Service access to a rebar bender's belts and tools is through an opening 570 mm wide and 515 mm high, with flat frame faces 45 mm wide round it, and its door, 600 a year, must keep out rain and dust and swing 110 degrees by hand. From the middle of the opening's lower edge, the upright hinge axis is 316 mm to one side and 8 mm in front of the frame, with 16 mm barrels from 34 to 64 mm and from 464 to 494 mm up; a latch with a 10 mm barrel sits 272 mm to the other side, 274 mm up. Foam strips of 6 × 6 mm on the door's back are squeezed to 4.2 mm against the frame, two level tubes, 30 mm high and 15 mm deep, stiffen the door from inside at the hinges' heights, and the table's underside is 560 mm up.

The foam needs a flat seat all round, and the tubes need depth to hide in. A shallow tray gives both: 1.5 mm DC01, laser cut, with four edges folded back 17 mm and then inward by 7 mm, its corners welded shut, and powder coated.

The 7 mm lips carry the 6 mm foam strips. Behind the 1.5 mm skin, the 15 mm tubes end 0.5 mm short of the lips' faces, so the foam meets the frame first.

At 616 × 548 mm the door laps the frame by 23 mm at the sides and top and by 10 mm at the bottom, enough for the lips to land on the frame everywhere. Its edge lies 308 mm from the middle, where it touches the hinge barrels and can be welded to them.

The corners are folded with gaps of 0.5 mm between the lips, and two of the walls run on toward the other two, but they don't close the corners. Folding alone leaves each corner a slit 2 mm wide between the walls and a notch of 7.5 × 3.5 mm in the face, which would let rain and dust in behind the foam. So all four corners are welded shut, lips included, over a copper backing that bridges the notches, and are dressed flush before the door is powder coated. The program draws them as folded, without the weld. The latch has a 10.2 mm hole, 36 mm from the free edge.

CAD program (build123d, mm):

```python
"""Door. Its outer face on z = 0; +X points to the latch, and +Y up.

The origin is the door's middle, 264 mm over the opening's lower edge. DOOR_Z and LATCH_Z are heights over the floor, which lies 150 mm below that edge.
"""

from build123d import *

DOOR_T = 1.5
DOOR_DEPTH = 17
DOOR_W = 616
DOOR_H = 548
DOOR_Z = 414
DOOR_LIP = 7
CORNER_GAP = 0.5
LATCH_Y, LATCH_Z, LATCH_BARREL = -272, 424, 10
ON = (Align.CENTER, Align.CENTER, Align.MIN)


def channel_section(width, depth, t, plane, lip=0):
    """Sheet folded up at both sides, and in again by lip, at an inside radius of one thickness."""
    with BuildSketch(plane) as section:
        RectangleRounded(width, depth if lip else 2 * depth, 2 * t, align=(Align.CENTER, Align.MIN))
        offset(amount=-t, mode=Mode.SUBTRACT)
        with Locations((0, depth - t if lip else depth)):
            Rectangle(width - 2 * lip, depth, align=(Align.CENTER, Align.MIN), mode=Mode.SUBTRACT)
    return section.sketch


def tray(length, width, depth, t, lip=0):
    """A sheet on z = 0 with four edges folded up, relieved at the corners; a seal bears on its lips."""
    relief = 2 * t + CORNER_GAP
    short = max(relief, lip + CORNER_GAP)  # the last two bends end between the lips
    with BuildPart() as sheet:
        extrude(channel_section(length, depth, t, Plane.XZ, lip), width / 2 - relief, both=True)
        extrude(channel_section(width, depth, t, Plane.YZ, lip), length / 2 - short, both=True)
        with Locations((0, 0, relief)), GridLocations(0, width - t, 1, 2):  # these walls run on toward the corners, which are welded shut before coating, and are drawn as folded
            Box(length - 2 * (t + CORNER_GAP), t, depth - relief - (relief if lip else 0), align=ON)
    return sheet.part


with BuildPart() as door:
    add(tray(DOOR_W, DOOR_H, DOOR_DEPTH, DOOR_T, DOOR_LIP))
    with Locations((-LATCH_Y, LATCH_Z - DOOR_Z)):
        Hole((LATCH_BARREL + 0.2) / 2)

result = door.part
```
